This plate carries the right-angle gearbox that lifts a gantry's ram by rack and pinion, and lets a fitter move it sideways by about 3 mm to set the tooth backlash. All positions are from the gearbox's axis: the gearbox has an 80 mm pilot, a 90 mm square flange and four M6 threads on a 100 mm circle, and an 82 mm wide neck rises from it in front of the plate. The bracket wall behind is flat, with a 102 mm opening round the axis, and ends 99 mm above it; ribs stand 61 mm to the right and 116 to the left. An adjuster on the left pulls with an M6 screw 18 mm above the axis and pushes 6 mm below it. Tooth forces reach 3.9 kN vertically, 1.5 kN sideways and, as the teeth are helical, 1.4 kN along the axis, all 42 mm left of it. 120 a year.

Two sets of screws must cross one plate: the gearbox's from behind and the wall's from the front. At 14 mm thick, each set has a counterbore 7 mm deep for its heads and 7 mm of steel under them.

I laser-cut S235 to 112 x 172 mm and face both sides. The 80 mm pilot is bored H7 in the same holding as the gearbox's seat, so the two are square. A chamfer of 0.5 mm leads the pilot in.

Five slots let the plate move 3 mm sideways. They lie 72 mm above and below the axis, outside the gearbox's flange. The upper row has only two, because a middle screw would hide behind the neck. Each of the five M6, at about 10 kN, holds 10 x 0.15 = 1.5 kN by friction. The 1.4 kN along the axis can take 0.28 kN of each screw's pull, which leaves 9.72 x 0.15 = 1.46 kN. The resultant of 4.2 kN across the axis asks 0.84 kN of each. The screws' centre lies 14.4 mm below the axis, so the torque about it is 3.9 x 42.4 + 1.5 x 14.4 = 187 N m, which asks up to 0.55 more of the upper two. That makes 1.39 kN at most, so the plate holds only if the screws keep their 10 kN.

With bare heads they won't. Over a slot 6.6 mm wide, a head touches only about 16 mm² of steel, and 10,000 / 16 = 625 N/mm² is more than the 490 or so that S235 bears: the heads would sink in and the screws go slack. So each slot screw has a hardened steel washer of 11 x 1.6 mm, which spreads the load over about 40 mm², at 250 N/mm². The slots' counterbores are milled 11.5 mm wide, as the usual 11 would leave the washer no play, and 1.75 mm of steel stays at the plate's side edges. The heads stand 0.6 mm proud, clear of the gearbox's flange, and M6 x 16 screws still reach 7.4 mm into the wall.

The left edge has a blind M6 thread for the pull screw, and is plain where the push screw bears.

The part in build123d (millimetres):

```python
"""Z gearbox plate."""

import math
from typing import NamedTuple
from build123d import *

UP = (0, 0, 1)
DOWN = (0, 0, -1)
RIGHT = (1, 0, 0)
PITCH = {5: 0.8, 6: 1, 8: 1.25, 10: 1.5, 12: 1.75, 16: 2}  # ISO 261 coarse
CLEARANCE = {5: 5.5, 6: 6.6, 8: 9, 10: 11}  # ISO 273 medium
COUNTERBORE = {5: 10, 6: 11, 8: 14, 10: 18}  # for ISO 4762 heads
DRILL_POINT = 0.3  # height of a 118 degree point, in diameters
GREASE_WELL = 18
MOUNT_T, MOUNT_PLAY = 14, 3
WASHER_ROOM = 11.5  # width of the slots' counterbores, for hardened washers of 11 x 1.6
Z_MOUNT_SIZE, Z_MOUNT_SCREWS = (112, 172), [(-47, 72), (47, 72), (-47, -72), (0, -72), (47, -72)]
PULL_AT = 18
PILOT_D = 80
GEAR_PCD = 100


class Holes(NamedTuple):
    """Like holes: their mouths, and the way in which they run into the piece."""
    kind: str
    d: float
    depth: float
    at: list
    way: tuple = DOWN
    blind: bool = False
    pitch: float = 0
    head: tuple = ()  # counterbore: diameter, depth
    sink: float = 0  # countersink
    slot: tuple = ()  # from one end's centre to the other's

    @property
    def core(self):
        return round(self.d - {"tap": self.pitch - 0.001, "ream": 0.2}.get(self.kind, 0), 1)

    @property
    def drilled(self):
        return self.depth + 3 * self.pitch * self.blind


def plain(d, depth, at, way=DOWN, **more):
    return Holes("drill", d, depth, at, way, **more)


def tapped(m, depth, at, way=DOWN, blind=False, pitch=0):
    return Holes("tap", m, depth, at, way, blind, pitch or PITCH[m])


def counterbored(m, depth, grip, at, way=DOWN, slot=()):
    return plain(CLEARANCE[m], depth, at, way, head=(COUNTERBORE[m], depth - grip), slot=slot)


def row(pitch, count, middle=0):
    return [middle + pitch * (k - (count - 1) / 2) for k in range(count)]


def pair(pitch, middle=0):
    return row(pitch, 2, middle)


def grid(pitches, z, x=0, y=0):
    return [(u, v, z) for u in pair(pitches[0], x) for v in pair(pitches[1], y)]


def bolt_square(pcd, z):
    return grid((pcd / math.sqrt(2),) * 2, z)


def drill(*sets):
    """Cuts sets of holes in the part that is being built."""
    for h in sets:
        if h.slot:
            for d, depth in ((h.d, h.depth), h.head):
                with BuildSketch(Plane.XY.offset(h.at[0][2]), mode=Mode.PRIVATE) as slots:
                    with Locations(*[p[:2] for p in h.at]):
                        SlotCenterToCenter(math.hypot(*h.slot), d, rotation=90 * bool(h.slot[1]))
                extrude(slots.sketch, -depth, mode=Mode.SUBTRACT)
            continue
        with Locations(*[Plane(p, z_dir=-Vector(h.way)) for p in h.at]):
            if h.head:
                CounterBoreHole(h.d / 2, h.head[0] / 2, h.head[1], h.depth)
            elif h.sink:
                CounterSinkHole(h.d / 2, h.sink / 2, h.depth, 90)
            else:
                Hole(h.d / 2, h.depth)
            if h.blind:
                Hole(h.core / 2, h.drilled)
                with Locations((0, 0, -h.drilled)):
                    Cone(0, h.core / 2, DRILL_POINT * h.core, align=(Align.CENTER, Align.CENTER, Align.MAX), mode=Mode.SUBTRACT)


def slab(xs, ys, zs, mode=Mode.ADD):
    with Locations(tuple(sum(span) / 2 for span in (xs, ys, zs))):
        Box(*(abs(b - a) for a, b in (xs, ys, zs)), mode=mode)


def mount_holes(screws, slot, pull, way):
    return {"slots": plain(CLEARANCE[6], MOUNT_T, [(*p, MOUNT_T) for p in screws], head=(WASHER_ROOM, MOUNT_T - 7), slot=slot),
            "gearbox": counterbored(6, MOUNT_T, 7, bolt_square(GEAR_PCD, 0), UP),
            "pull": tapped(6, 12, [(*pull, MOUNT_T / 2)], way, blind=True)}


Z_MOUNT_HOLES = mount_holes(Z_MOUNT_SCREWS, (MOUNT_PLAY, 0), (-Z_MOUNT_SIZE[0] / 2, PULL_AT), RIGHT)
PILOT_LEAD = 0.5
xs = pair(Z_MOUNT_SIZE[0])
ys = pair(Z_MOUNT_SIZE[1])
holes = Z_MOUNT_HOLES
wells = ()

with BuildPart() as plate:
    slab(xs, ys, (0, MOUNT_T))
    Hole(PILOT_D / 2)  # H7, for the gearbox's pilot
    chamfer(plate.edges().filter_by(GeomType.CIRCLE).sort_by(Axis.Z)[-1], PILOT_LEAD)
    for well in wells:
        with Locations(well):
            Hole(GREASE_WELL / 2)
    drill(*holes.values())

result = plate.part
```
